Wall between the two middle ports of a module cage. The ports leave 0.35 mm for it. Datum (mm): y from the mouth, z from the cage's underside.
- A module on each side catches at y 23.5, z 4 to 7.2, pulling 62.5 N, and stops at y 65, z 3 to 6, pushing 50 N.
- Floor: z 0 to 0.25, ending at y 65, with slots for pins every 7.75 from y 14.3, and for feet at y 2.7, 10.4, 25.9, 41.4, 56.9. The divider drops in, then slides 0.8 forward.
- Roof: z 13.55 to 13.8, lowered on afterwards; slots 5.05 long at y 14.2, 36.2, 58.2, 80.2, one 1.4 long at y 6.2 and one 4.8 long at y 47.8.
- Back: y 87.75 to 88, lowered with the roof; its slot is open below and ends at z 5.55.
- Board: z −0.45, plated holes 1.15 ±0.05, no solder.
- Four spring tips a side, 3.2 apart about z 6.9, need room at y 7.6 to 8.5.

100,000 a year.

Two modules load this one sheet at the same places, so every feature has to be shared out by height. Two latch flaps, each 1.375 mm high, lie one above the other and lean opposite ways; so do the two stop shelves.

The flaps are 9.5 mm long. In half-hard 304 at 0.35 mm, pressing one flush gives about 670 MPa against a yield of 760. At 8 mm it would be about 950. As a pin-ended strut a flap bears 104 N, if its tip stays in the module's pocket.

Five feet with ramped toes hook under the floor during the slide. A sixth, at the rear, passes through the back wall and hooks up behind it. Four pairs of tabs go up through the roof and are folded left and right at assembly, so the progressive die leaves them straight, with tapered ends to find the slots.

Twelve pins with a closing eye hold the sheet in the board.

CAD program (FreeCAD, mm):

```python
"""Middle divider."""

from math import cos, radians, sin, tan

import FreeCAD as App
import Part
from FreeCAD import Vector

PORT_W = 22.88
PORT_H = 13.3
PITCH = 23.23
T = 0.25  # thickness of floor, roof and back
DIVIDER_T = round(PITCH - PORT_W, 2)
L = 88
H = PORT_H + 2 * T
LAP = 0.02
PLAY = 0.2
DIVIDER_SLIT, RELIEF = 0.45, 0.2  # the cut round a tab, and how far it runs past the bend
LATCH_TIP = 23.5
LATCH_Z = 5.6
LATCH_W = 3.2
STOP_Y = 65
STOP_Z = 4.5
STOP_W = 3.1
DIVIDER_LATCH_L, DIVIDER_LATCH_ANGLE, DIVIDER_STOP_L = 9.5, 3.7, 1.8
DIVIDER_LATCH_W, DIVIDER_LATCH_DZ = (LATCH_W - DIVIDER_SLIT) / 2, (LATCH_W + DIVIDER_SLIT) / 4
PIN_PITCH, REAR_PIN_PITCH = 7.75, 3.7
PIN_Y = [14.3 + PIN_PITCH * i for i in range(8)] + [74.9 + REAR_PIN_PITCH * i for i in range(4)]
PIN_L, PIN_TIP, SHOULDER_W, STANDOFF = 2.2, 0.6, 2, 0.45
PIN_W, PIN_NECK, EYE_L, EYE_Z = 1.32, 0.98, 1.5, -1.1
PIN_LEG = 1.25  # width of each side of the eye, in thicknesses; a pin goes in with about 70 N
FLOOR_L = 65  # open behind this for the connectors
TAB_Y, TAB_W, TAB_REACH = [14.2 + 22 * i for i in range(4)], 2.2, 2.1
LEAD_IN = 0.4  # on tabs, toes and the sheet's upper rear corner
TAB_ARCH = 0.25  # a tab arches over the slot's edge on a radius of one thickness, and its tip bears on the roof
PEGS = [(6.2, 1.2), (47.8, 4.6)]  # place and width of the plain tabs that end flush with the roof
FOOT_Y, FOOT_NECK, FOOT_TOE = [PIN_Y[0] + PIN_PITCH * (i - 0.5) for i in (-1, 0, 2, 4, 6)], 1.4, 0.8  # the first ties the mouth
BRACE_Z, BRACE_NECK = 5.5, 5  # a like foot passes through the rear wall, whose slot comes down behind its toe
BAR_END = 7.6
POCKET_W, POCKET_L = 1.5, 1.1  # slots from BAR_END back, in which the spring tips slide
SIDE_FINGERS = 4
SIDE_PITCH = 3.2
X, Y, Z = Vector(1, 0, 0), Vector(0, 1, 0), Vector(0, 0, 1)


def plate(outline, t):
    """A flat sheet centred on x = 0, from its outline in y and z."""
    points = [Vector(-t / 2, y, z) for y, z in outline]
    return Part.Face(Part.makePolygon(points + points[:1])).extrude(X * t)


def folded(start, corner, end, width, t):
    """A bent sheet, from the corners of its middle line."""
    before, after = (corner - start).normalize(), (end - corner).normalize()
    axis = before.cross(after).normalize()
    setback = 1.5 * t * tan(before.getAngle(after) / 2)
    bend_from, bend_to = corner - before * setback, corner + after * setback
    m, n = axis.cross(before) * (t / 2), axis.cross(after) * (t / 2)  # toward the inside of the bend
    centre = bend_from + m * 3
    outward = (corner - centre).normalize()
    section = [
        Part.LineSegment(start + m, bend_from + m),
        Part.Arc(bend_from + m, centre + outward * t, bend_to + n),
        Part.LineSegment(bend_to + n, end + n),
        Part.LineSegment(end + n, end - n),
        Part.LineSegment(end - n, bend_to - n),
        Part.Arc(bend_to - n, centre + outward * (2 * t), bend_from - m),
        Part.LineSegment(bend_from - m, start - m),
        Part.LineSegment(start - m, start + m),
    ]
    face = Part.Face(Part.Wire([curve.toShape() for curve in section]))
    return face.translated(axis * (-width / 2)).extrude(axis * width)


def bend_tab(body, root, along, toward, width, length, angle, t, slit):
    """Cuts a tab free on three sides and bends it; its root lies in the middle of the sheet."""
    setback, allowance = 1.5 * t * tan(radians(angle / 2)), 1.5 * t * radians(angle)
    corner = root + along * (RELIEF + setback)
    reach = length - RELIEF - allowance + setback
    tip = corner + along * (reach * cos(radians(angle))) + toward * (reach * sin(radians(angle)))
    side = along.cross(toward) * (width / 2 + slit)
    near = root - toward * (t / 2)
    far = near + along * (length + slit)
    window = Part.Face(
        Part.makePolygon([near - side, near + side, far + side, far - side, near - side])
    ).extrude(toward * t)
    return body.cut(window).fuse(folded(root, corner, tip, width, t))


def pin(t):
    """A compliant pin with its shoulder, hanging from the edge of a wall."""
    eye, end = PIN_W / 2 - PIN_LEG * t, PIN_NECK / 2 - PIN_LEG * t
    side = [(SHOULDER_W / 2, 2 * T), (SHOULDER_W / 2, -STANDOFF), (PIN_NECK / 2, -STANDOFF),
            (PIN_W / 2, EYE_Z), (PIN_NECK / 2, EYE_Z - EYE_L / 2), (PIN_TIP / 2, -PIN_L)]
    upper, lower = EYE_Z + EYE_L / 2, EYE_Z - EYE_L / 2
    hole = plate([(eye, EYE_Z), (end, upper), (-end, upper), (-eye, EYE_Z), (-end, lower), (end, lower)], t)
    corners = [edge for edge in hole.Edges
               if edge.BoundBox.XLength > t / 2 and abs(edge.CenterOfMass.z - EYE_Z) > EYE_L / 4]
    hole = hole.makeFillet(end, corners)
    return plate(side + [(-y, z) for y, z in reversed(side)], t).cut(hole)


def wall(length, top, t):
    """A divider's sheet, with its pins and the slots for the finger tips."""
    sheet = plate([(0, T), (FLOOR_L + PLAY, T), (FLOOR_L + PLAY, 0), (length, 0),
                   (length, top - LEAD_IN), (length - LEAD_IN, top), (0, top)], t)
    one_pin = pin(t)
    sheet = sheet.multiFuse([one_pin.translated(Vector(0, y, 0)) for y in PIN_Y])
    for i in range(SIDE_FINGERS):
        z = H / 2 + SIDE_PITCH * (i - (SIDE_FINGERS - 1) / 2)
        sheet = sheet.cut(Part.makeBox(2 * t, POCKET_L, POCKET_W, Vector(-t, BAR_END, z - POCKET_W / 2)))
    return sheet


def tab_pair():
    """Two tabs with tapered ends, which pass up through a sheet on z = 0 and are folded left and right over it."""
    t = DIVIDER_T
    crown = T + t / 2 + TAB_ARCH
    y = (TAB_W + DIVIDER_SLIT) / 2
    tab = folded(Vector(0, y, 0), Vector(0, y, crown), Vector(TAB_REACH, y, crown - TAB_ARCH), TAB_W, t)
    tip = max(tab.Faces, key=lambda face: face.CenterOfMass.x)
    tab = tab.makeChamfer(LEAD_IN, [edge for edge in tip.Edges if edge.Length < TAB_W / 2])
    return [tab, tab.rotated(Vector(0, 0, 0), Z, 180)]


t, back, top = DIVIDER_T, L - T, H - T
part = wall(back, top, t)
for y, width in PEGS:
    part = part.fuse(Part.makeBox(t, width, T, Vector(-t / 2, y - width / 2, top)))

# Feet whose ramped toes hook forward under the floor, and upward behind the rear wall
feet = [(App.Placement(Vector(0, y - FOOT_NECK / 2, 0), App.Rotation()), FOOT_NECK) for y in FOOT_Y]
feet.append((App.Placement(Vector(0, L, BRACE_Z), App.Rotation(Vector(0, 1, -1), 180)), BRACE_NECK))
for placement, neck in feet:
    foot = plate([(-FOOT_TOE, -STANDOFF), (neck, -STANDOFF), (neck, T), (0, T), (0, -LAP),
                  (LEAD_IN - FOOT_TOE, -LAP), (-FOOT_TOE, -LEAD_IN / 2)], t)
    slot = plate([(-FOOT_TOE - DIVIDER_SLIT, -LAP), (0, -LAP),
                  (0, DIVIDER_SLIT - LAP), (-FOOT_TOE - DIVIDER_SLIT, DIVIDER_SLIT - LAP)], 2 * t)
    foot.Placement = placement
    slot.Placement = placement
    part = part.fuse(foot).cut(slot)

# A latch flap and a stop for the port on each side
for hand in (-1, 1):
    part = bend_tab(part, Vector(0, LATCH_TIP - DIVIDER_LATCH_L, LATCH_Z + hand * DIVIDER_LATCH_DZ), Y, X * hand,
                    DIVIDER_LATCH_W, DIVIDER_LATCH_L, DIVIDER_LATCH_ANGLE, t, DIVIDER_SLIT)
    part = bend_tab(part, Vector(0, STOP_Y + STOP_W / 2, STOP_Z + hand * (DIVIDER_STOP_L + DIVIDER_SLIT / 2)),
                    Z * -hand, X * hand, STOP_W, DIVIDER_STOP_L, 90, t, DIVIDER_SLIT)

for tab in tab_pair():
    for y in TAB_Y:
        part = part.fuse(tab.translated(Vector(0, y, top)))

result = part.removeSplitter()
Part.show(result)
```
